A robotic hand has to go on and off a robot arm's wrist quickly, always at the same angle. This piece joins the two. Measure back from the hand's flat rear face, and round from 0°.

- Arm: ISO 9409-1-50-4-M6 flange, with a 31.5 mm pilot recess, four M6 threads on a 50 mm circle at 45, 135, 225 and 315°, and a 6 mm dowel hole on that circle at 90°.
- Hand: a ring behind its rear face, 79.88 mm outside, 68 mm inside, 7.5 mm long. Three 90° conical dimples, 4.6 mm across, lie round it at 0, 120 and 240°, centred 3.7 mm back. A 3.2 mm hole, 4.5 mm deep, enters the ring's end at radius 37, 60°.
- Load: 7.5 N m of bending, from any side.
- Room: 20 mm between flange and hand, 150 mm across.
- Keep it light; it rides on the wrist.
- Quantity: ten a year.

Nearly every fit here is round, so I turn it from 6061 bar, from both sides, then drill and pocket it.

The disc is 116 mm across and 14 mm thick. An 80 mm recess, 8 mm deep, takes the hand's ring and leaves 0.5 mm under it, so the flat faces seat. Behind is the 31.5 mm pilot, 3 mm long. The M6 heads stand in the recess, inside the ring, on 6 mm of metal.

Three M5 cone-point screws come in from the rim, 4 mm back. The dimples are at 3.7 mm, so each point bears on the rear flank and draws the hand in. A 3 mm pressed dowel allows one angle only.

Three curved pockets in the back, 12 mm wide and 11 mm deep, lie between the screws. They save about 1,057 mm² × 11 mm × 3 × 2.7 g/cm³ = 94 g, and leave walls of about 3 mm.

The model, in CadQuery:

```python
"""Adapter."""

from math import cos, radians, sin
import cadquery as cq

LEAD_IN = 0.3
PRESS = 0.02
CLEARANCE = {2: 2.2, 2.5: 2.7, 3: 3.4, 4: 4.5, 6: 6.6}
SPIGOT_D = 80
SPIGOT_BORE = 68
ADAPTER_D, ADAPTER_THICK, ADAPTER_EDGE, ADAPTER_DEPTH, ADAPTER_HOLE, ADAPTER_LEAD_IN = 116, 14, 4, 8, 20, 0.5
POCKET_R, POCKET_WIDTH, POCKET_ARC, POCKET_DEPTH = 49, 12, 92, 11  # in the adapter's back, between the lock screws
LOCK_ANGLES = (0, 120, 240)
LOCK_DEPTH = 4
LOCK_THREAD = 5
LOCK_TAP = 10
FLANGE_PCD, FLANGE_SPIGOT, FLANGE_SPIGOT_LENGTH, FLANGE_DOWEL = 50, 31.5, 3, 6
KEY_D = 3
KEY_ANGLE = 60


def turned(point, angle):
    a = radians(angle)
    return (point[0] * cos(a) - point[1] * sin(a), point[0] * sin(a) + point[1] * cos(a))


FLANGE_DOWEL_HOLE = (0, FLANGE_PCD / 2)
KEY = turned(((SPIGOT_D + SPIGOT_BORE) / 4, 0), KEY_ANGLE)


def seat(body, point, d, lead_in=LEAD_IN):
    """A reamed hole with its lead-in."""
    floor = cq.Workplane("XY", origin=(0, 0, -ADAPTER_DEPTH))
    return body.copyWorkplane(floor).pushPoints([point]).cskHole(d, d + 2 * lead_in, 90)


adapter = (
    cq.Workplane("XY")
    .circle(ADAPTER_D / 2)
    .extrude(-ADAPTER_THICK)
    .faces(">Z")
    .edges()
    .fillet(ADAPTER_EDGE)
    .faces("<Z")
    .workplane()
    .circle(FLANGE_SPIGOT / 2)
    .extrude(FLANGE_SPIGOT_LENGTH)  # ISO 9409-1-50-4-M6 pilot
    .faces("<Z")
    .edges()
    .chamfer(ADAPTER_LEAD_IN)
    .copyWorkplane(cq.Workplane("XY"))
    .hole(SPIGOT_D, ADAPTER_DEPTH)
    .faces(">Z")
    .edges(cq.selectors.RadiusNthSelector(0))
    .chamfer(ADAPTER_LEAD_IN)
    .copyWorkplane(cq.Workplane("XY"))
    .hole(ADAPTER_HOLE)
)

start, end = 60 - POCKET_ARC / 2, 60 + POCKET_ARC / 2
inner, outer = POCKET_R - POCKET_WIDTH / 2, POCKET_R + POCKET_WIDTH / 2
pocket = (
    cq.Workplane("XY", origin=(0, 0, -ADAPTER_THICK))
    .moveTo(*turned((outer, 0), start))
    .threePointArc(turned((outer, 0), 60), turned((outer, 0), end))
    .threePointArc(turned((POCKET_R, POCKET_WIDTH / 2), end), turned((inner, 0), end))
    .threePointArc(turned((inner, 0), 60), turned((inner, 0), start))
    .threePointArc(turned((POCKET_R, -POCKET_WIDTH / 2), start), turned((outer, 0), start))
    .close()
    .extrude(POCKET_DEPTH)
)
for a in LOCK_ANGLES:
    adapter = adapter.cut(pocket.rotate((0, 0, 0), (0, 0, 1), a))

adapter = (
    adapter.copyWorkplane(cq.Workplane("XY", origin=(0, 0, -ADAPTER_DEPTH)))
    .polarArray(FLANGE_PCD / 2, 45, 360, 4)
    .hole(CLEARANCE[6])
)
adapter = seat(adapter, FLANGE_DOWEL_HOLE, FLANGE_DOWEL - PRESS)
adapter = seat(adapter, KEY, KEY_D - PRESS)

lock_mouth = cq.Workplane("YZ", origin=(ADAPTER_D / 2, 0, -LOCK_DEPTH))
lock_thread = lock_mouth.circle(LOCK_THREAD / 2).extrude(-((ADAPTER_D - SPIGOT_D) / 2 + 1), combine=False)
lock_relief = (
    cq.Workplane("YZ", origin=(ADAPTER_D / 2, 0, -LOCK_DEPTH))
    .circle((LOCK_THREAD + 0.3) / 2)
    .extrude(-((ADAPTER_D - SPIGOT_D) / 2 - LOCK_TAP))
)
lock_hole = lock_thread.union(lock_relief)
for a in LOCK_ANGLES:
    adapter = adapter.cut(lock_hole.rotate((0, 0, 0), (0, 0, 1), a))

result = adapter
```
